Datum: rotor axis at the arm's underside; X toward the hinge, Y outboard, Z up.

- Carries one motor and rotor of a small folding quadcopter, and folds by hand through 125°.
- Two bronze bushes, 4.0 x 2.0 mm, on the rotor axis at z 5.8 to 7.8 and 13.3 to 15.3.
- Motor, 7.0 x 16 mm, along X at z 6.8, front face at x 11.8. It needs cooling air from the rotor above.
- A gear, 17.7 mm across, turns on the rotor axis below z 5.8.
- Fold axis at x 79.5: the body's ear has a 9.2 mm bore with a 0.3 mm lead-in below, is 1.5 mm thick, and has its underside at z 13.1. A keeper disc above it takes two 1.4 mm screws at y ±2.8. A 3.0 x 1.4 mm plug must pass through.
- A 1.2 mm cover closes the underside, flat to x 24, then rising to z 6.6 at x 71. It has two air outlets under the motor, and carries the hinge's lower bearing: a 5.0 mm pin on the fold axis, which turns in the body from z 6.6 down to 3.2.
- A rotor guard grips a 3.2 mm upright rib, 10.8 mm from the rotor axis at 247°.
- Lift 0.4 N, rotor torque 4.3 N mm; crashes.
- 200,000 a year.

The arm must hold bearings, motor and hinge in line without adjustment, so one moulding carries the bushes, the motor's upper saddles and the hinge's journal. I injection-mould it in ABS as a beam that is open below, with 1.0 mm walls and draft.

Both bushes sit in one tube, so their alignment doesn't depend on the cover. Their sockets are eight-sided, 3.91 mm across flats: the bush crushes the flats and doesn't strain the tube. Two saddles hold the motor's ends. Eight slots above and just behind the can let the downwash in.

The root ends in a 9.0 mm journal, 1.7 mm high, which leaves 0.2 mm of end play in the 1.5 mm ear. Its slot, 5.9 x 2.2 mm, passes the plug and lies between the two disc screws.

Lift bends the beam near the root with 0.4 N x 72 mm = 29 N mm. The open section there has about 11 mm³, so the stress is about 3 MPa. Crashes matter more, so the corners inside the beam, the root of the bushes' tube and the journal's foot are rounded. The outer corners between pod and beam, and those at the flanks of the screw ribs under the journal, are still sharp, and need 0.3 mm too before the mould is cut. So is the corner where the root stands 0.3 mm above the beam's top, just where a crash bends the beam most: it needs 0.2 mm. The corners beside the guard's rib are sharp as well, but can take only 0.1 mm, as the guard grips behind the rib there. The guard's rib also takes one of the three cover screws.

The part in build123d (millimetres):

```python
"""Rear right arm."""

import functools
import math
from build123d import *

WALL, STOUT_WALL = 1.0, 1.2
DRAFT = 1.0
RIB_DRAFT = 0.75
COVE_R = 0.5                    # inside corners: half the wall
PILOT_D = 1.1
BOSS_D = 3.2
WELL_BOSS_D = 4.9
POD_X = 24.8
FRONT_POD_Y = 51.5
REAR_POD = (24.0, -37.7)
FRONT_PIVOT, REAR_PIVOT = (21.8, -28.0), (25.3, 41.8)
EAR_T = 1.5
POD_R, POD_H, POD_TOP_R, POD_TOP = 10.4, 11.6, 6.4, 15.3
POD_BLEND, POD_EDGE_R = 1.8, 0.5
POD_SLOTS, POD_SLOT_R, POD_SLOT_ARC = 6, 7.2, 22
ARM_HALF, ARM_TOP, ARM_BEVEL = 5.0, 12.8, 2.1
KNEE_X = 24.0                   # the underside rises from here to the root
ROOT_R, JOURNAL_D = 5.8, 9.0
JOURNAL_COVE_R = 0.4            # it lies in the lead-in of the ear's bore
END_PLAY = 0.2                  # downward: the keeper disc's spring tongues and the thrust hold the root up against its ear, where it is drawn
FRONT = dict(pivot=(FRONT_POD_Y - FRONT_PIVOT[1], FRONT_PIVOT[0] - POD_X), rise=1.9, rise_x=62, root_top=9.4, rib_angle=180,
             rows=[(0, ARM_TOP, 1.6, ARM_HALF), (44, ARM_TOP, 1.6, ARM_HALF), (65, 9.1, 0.8, ARM_HALF), (73, 9.1, 0.8, ARM_HALF), (81, 9.1, 0.8, 2.3)])
REAR = dict(pivot=(math.dist(REAR_PIVOT, REAR_POD), 0), rise=6.6, rise_x=71, root_top=13.1, rib_angle=247,
            rows=[(0, ARM_TOP, 2.0, ARM_HALF), (79.5, ARM_TOP, 1.6, ARM_HALF)])  # rows: (x, top, bevel height, outer side)
ARMS = {"front": FRONT, "rear": REAR}
VENTS, VENT_X, VENT_PITCH, VENT_SIZE = 4, 15.2, 5.0, (2.8, 1.8)
VENT_ROWS = (1.0, -2.2)
GUARD_RIB_R, GUARD_RIB_H = 10.8, 8.0      # the rib that takes a rotor guard is the boss of the pod's screw too
ARM_SCREWS_X, ARM_WELL_H = (35, 66), 2.4
COVER_T = STOUT_WALL
WIRE_WAY, DISC_SCREW_Y = (3.8, 2.2, 0.4), 2.8  # the motor's plug, 3.0 x 1.4, passes through journal and disc
KEY_R = 2.9
MOTOR_D = 7.0
MOTOR_L = 16.0
MOTOR_X, MOTOR_Z = 11.8, 6.8
BUSH_D = 4.0
BUSH_L = 2.0
BUSH_CRUSH = 0.09
LOWER_BUSH_Z, UPPER_BUSH_Z = 5.8, POD_TOP - BUSH_L  # both in one tube of the arm
JOURNAL_H = EAR_T + END_PLAY


def tan(degrees):
    return math.tan(math.radians(degrees))


def outline(corners, z=0.0, inset=0.0):
    """A closed wire through anticlockwise corners (x, y, radius), moved inward by inset."""
    points, turns = [Vector(x, y, z) for x, y, _ in corners], []
    for k, (_, _, radius) in enumerate(corners):
        here = points[k]
        come, go = (here - points[k - 1]).normalized(), (points[(k + 1) % len(points)] - here).normalized()
        angle = math.atan2(come.cross(go).Z, come.dot(go))
        inward, way = Vector(0, 0, 1).cross(come + go).normalized(), math.copysign(1, angle)
        here += inward * (inset / math.cos(angle / 2))
        r = max(radius - way * inset, 0.3) if radius else 0
        run = r * math.tan(abs(angle) / 2)
        turns.append((here - come * run, here + inward * (way * r * (1 / math.cos(angle / 2) - 1)), here + go * run, r))
    edges = []
    for turn, following in zip(turns, turns[1:] + turns[:1]):
        if turn[3]:
            edges.append(Edge.make_three_point_arc(*turn[:3]))
        edges.append(Edge.make_line(turn[2], following[0]))
    return Wire(edges)


def prism(corners, z0, z1, inset=0.0, draft=0.0, ref=None):
    """A plan from z0 to z1, at its own size at height ref; a positive draft narrows it upward."""
    if not draft:
        return Solid.extrude(Face(outline(corners, z0, inset)), (0, 0, z1 - z0))
    ref = z0 if ref is None else ref
    return Solid.make_loft([outline(corners, z, inset + tan(draft) * (z - ref)) for z in (z0, z1)], ruled=True)


def oblong(x0, x1, y0, y1, r=0):
    (x0, x1), (y0, y1) = sorted((x0, x1)), sorted((y0, y1))
    return [(x0, y0, r), (x1, y0, r), (x1, y1, r), (x0, y1, r)]


def block(x0, x1, y0, y1, z0, z1):
    return prism(oblong(x0, x1, y0, y1), z0, z1)


def rib(x0, x1, y0, y1, root, tip):
    """A drafted rib, at these sizes at its tip."""
    return prism(oblong(x0, x1, y0, y1), root, tip, draft=math.copysign(RIB_DRAFT, tip - root), ref=tip)


def turned(profile, axis=Axis.Z):
    """A profile of (radius, height) turned about Z, or of (radius, x) about X."""
    points = [(r, 0, h) if axis == Axis.Z else (h, 0, r) for r, h in profile]
    return Solid.revolve(Face(Wire.make_polygon(points)), 360, axis)


def post(d, root, tip, draft=RIB_DRAFT):
    """A drafted round post, d across at its tip."""
    return turned([(0, root), (d / 2 + tan(draft) * abs(tip - root), root), (d / 2, tip), (0, tip)])


def pilot(mouth, depth):
    """The hole for a thread-forming screw, with its lead-in; a negative depth runs downward."""
    way, r = math.copysign(1, depth), PILOT_D / 2
    return turned([(0, mouth), (r + 0.15, mouth), (r, mouth + 0.2 * way), (r, mouth + depth), (0, mouth + depth)])


def inside_corners(part, where=lambda x, y, z: True):
    """The edges along which two faces of a part meet in a sharp hollow, and whose middles lie where asked."""
    met, corners = {}, []
    for face in part.faces():
        for edge in face.edges():
            if edge not in met:
                met[edge] = face
            elif where(*(middle := edge @ 0.5)):
                this, other = face.normal_at(middle), met[edge].normal_at(middle)
                if this.cross(edge % 0.5).dot(other) > 0.8:
                    corners.append(edge)
    return corners


def arm_skin(level, inset=0.0, sole=False, cove=0.0):
    """Pod, beam and root drum, running on below the underside; with sole, the pod ends there in its rounded edge; cove rounds the room inside."""
    arm, low = ARMS[level], -2.0
    side = lambda half, z: half - tan(DRAFT) * z
    foot, blend = 0 if sole else low, POD_BLEND - inset
    profile = [(0, foot, 0), (side(POD_R, foot) - inset, foot, POD_EDGE_R * sole), (side(POD_R, POD_H) - inset, POD_H - 0.4 * inset, blend),
               (POD_TOP_R - 0.4 * inset, POD_TOP - inset, blend), (0, POD_TOP - inset, 0)]
    pod = Solid.revolve(Face(Plane.XZ * outline(profile)), 360, Axis.Z)
    sections = []
    for x, top, bevel, outer in arm["rows"]:
        corners = [(-side(ARM_HALF, low), low), (side(outer, low), low), (side(outer, top - bevel), top - bevel),
                   (outer - 0.2 - ARM_BEVEL * min(bevel / 1.6, 1), top), (-ARM_HALF + 1, top), (-side(ARM_HALF, top - 0.8), top - 0.8)]
        if cove:
            corners[-2:] = [(-side(ARM_HALF, top), top)]
        sections.append(Plane.YZ.offset(x) * outline([(y, z - inset * (z == low), cove + inset if cove and z > low else 0) for y, z in corners], 0, inset))
    profile = [(0, low, 0), (side(ROOT_R, low - arm["rise"]) - inset, low, 0),
               (side(ROOT_R, arm["root_top"] - arm["rise"]) - inset, arm["root_top"] - inset, cove), (0, arm["root_top"] - inset, 0)]
    drum = Solid.revolve(Face(Plane.XZ * outline(profile)), 360, Axis.Z)
    return pod.fuse(Solid.make_loft(sections, ruled=True), Pos(*arm["pivot"]) * drum)


def underside(level, x):
    arm = ARMS[level]
    return arm["rise"] * min(max((x - KNEE_X) / (arm["rise_x"] - KNEE_X), 0), 1)


def under_arm(level, lift=0.0):
    """All below an arm's underside, lifted by so much."""
    side = [(x, -50, underside(level, x) + lift) for x in (-50, KNEE_X, ARMS[level]["rise_x"], 130)]
    return Solid.extrude(Face(Wire.make_polygon([*side, (130, -50, -40), (-50, -50, -40)])), (0, 100, 0))


def motor_seat():
    """The room for the 716 can, its shaft and its leads: a light push fit between the saddles of arm and cover."""
    end = MOTOR_X + MOTOR_L + 0.15
    r = MOTOR_D / 2 - 0.02
    return Pos(0, 0, MOTOR_Z) * turned([(0, MOTOR_X - 1), (2.5, MOTOR_X - 1), (2.5, MOTOR_X), (r, MOTOR_X), (r, end), (2.7, end), (2.7, end + 1), (0, end + 1)], Axis.X)


def saddles(half, root, tip):
    return [rib(x - 0.75, x + 0.75, -half, half, root, tip) for x in (MOTOR_X, MOTOR_X + MOTOR_L + 0.15)]


def bush_seat(mouth, floor):
    """An eight-sided socket with a lead-in: the bush crushes its flats, and the boss isn't strained."""
    way, r = math.copysign(1, floor - mouth), BUSH_D / 2
    with BuildPart() as seat:
        with BuildSketch(Plane.XY.offset(mouth)):
            RegularPolygon(r - BUSH_CRUSH / 2, 8, major_radius=False, rotation=22.5)
        extrude(amount=floor - mouth)
        add(turned([(0, mouth), (r + 0.3, mouth), (r - 0.1, mouth + 0.4 * way), (0, mouth + 0.4 * way)]))
    return seat.part


def arm_screws(level):
    """The places of a cover's three screws, on its underside: in the guard rib, behind the motor, and by the root."""
    return [Rot(0, 0, ARMS[level]["rib_angle"]) * Pos(GUARD_RIB_R, 0), *(Pos(x, 0, underside(level, x)) for x in ARM_SCREWS_X)]


def guard_rib():
    r, foot = BOSS_D / 2, WELL_BOSS_D / 2
    return turned([(0, ARM_WELL_H), (foot, ARM_WELL_H), (foot, ARM_WELL_H + 1), (r, ARM_WELL_H + 2.4), (r - 0.06, GUARD_RIB_H - 0.5), (r - 0.5, GUARD_RIB_H), (0, GUARD_RIB_H)])


def ear_notch(top=ARM_WELL_H):
    """Under the guard rib, for the cover's ear."""
    half = WELL_BOSS_D / 2 + 0.1
    return block(-half, half, -half, half, 0, top)


def arm_body(level):
    arm = ARMS[level]
    x, y = arm["pivot"]
    top, r, screws = arm["root_top"] + JOURNAL_H, JOURNAL_D / 2, arm_screws(level)
    with BuildPart() as inside:
        add(saddles(ARM_HALF, ARM_TOP, MOTOR_Z + 0.1))
        add(post(BUSH_D + 2, POD_TOP, LOWER_BUSH_Z))
        add([Pos(screw, 0) * post(BOSS_D, ARM_TOP, underside(level, screw) + ARM_WELL_H) for screw in ARM_SCREWS_X])
        add([rib(x - 1.5, x + 1.5, y + s * (WIRE_WAY[1] / 2 + 0.2), y + s * ROOT_R, arm["root_top"], top - 4.2) for s in (1, -1)])
        add(arm_skin(level, WALL / 2), mode=Mode.INTERSECT)
    with BuildPart() as body:
        add([arm_skin(level), screws[0] * guard_rib()])
        add([arm_skin(level, WALL, cove=COVE_R + 0.2), under_arm(level, COVER_T), screws[0] * ear_notch()], mode=Mode.SUBTRACT)
        add(inside.part)
        fillet(inside_corners(body.part, lambda px, py, pz: pz > MOTOR_Z + 0.5 and (MOTOR_X - 1 < px < x - ROOT_R - 2 or pz > ARM_TOP + 1)), COVE_R)
        add(motor_seat(), mode=Mode.SUBTRACT)
        add([place * pilot(ARM_WELL_H, 3.8) for place in screws], mode=Mode.SUBTRACT)
        with Locations((x, y)):
            add(turned([(0, top - JOURNAL_H), (r, top - JOURNAL_H), (r, top - 0.3), (r - 0.3, top), (0, top)]))
        fillet(inside_corners(body.part, lambda px, py, pz: abs(pz - arm["root_top"]) < 0.01 and px > x - ROOT_R + 0.5), JOURNAL_COVE_R)
        with Locations((x, y)):
            add([Pos(0, s * DISC_SCREW_Y) * pilot(top, -4.2) for s in (1, -1)], mode=Mode.SUBTRACT)
        with BuildSketch(Plane((x, y, top))):
            Rectangle(JOURNAL_D, WIRE_WAY[1])
            Circle(KEY_R + 0.05, mode=Mode.INTERSECT)
        extrude(amount=-4, mode=Mode.SUBTRACT)
        add([bush_seat(POD_TOP, UPPER_BUSH_Z), bush_seat(LOWER_BUSH_Z, LOWER_BUSH_Z + BUSH_L),
             post(BUSH_D - 1.1, LOWER_BUSH_Z, UPPER_BUSH_Z)], mode=Mode.SUBTRACT)
        with BuildSketch(Plane.XY.offset(POD_H)):
            for k in range(POD_SLOTS):
                middle = 360 * (k + 0.5) / POD_SLOTS
                SlotArc(Edge.make_circle(POD_SLOT_R, start_angle=middle - POD_SLOT_ARC / 2, end_angle=middle + POD_SLOT_ARC / 2), 1.0)
        extrude(amount=POD_TOP - POD_H, mode=Mode.SUBTRACT)
        with BuildSketch(Plane.XY.offset(ARM_TOP)):
            with Locations(*((VENT_X + k * VENT_PITCH, row) for k in range(VENTS) for row in VENT_ROWS)):
                SlotOverall(*VENT_SIZE)
        extrude(amount=-WALL - 0.1, mode=Mode.SUBTRACT)
    return body.part


@functools.cache
def make_rear_right_arm():
    return arm_body("rear")


result = make_rear_right_arm()
```
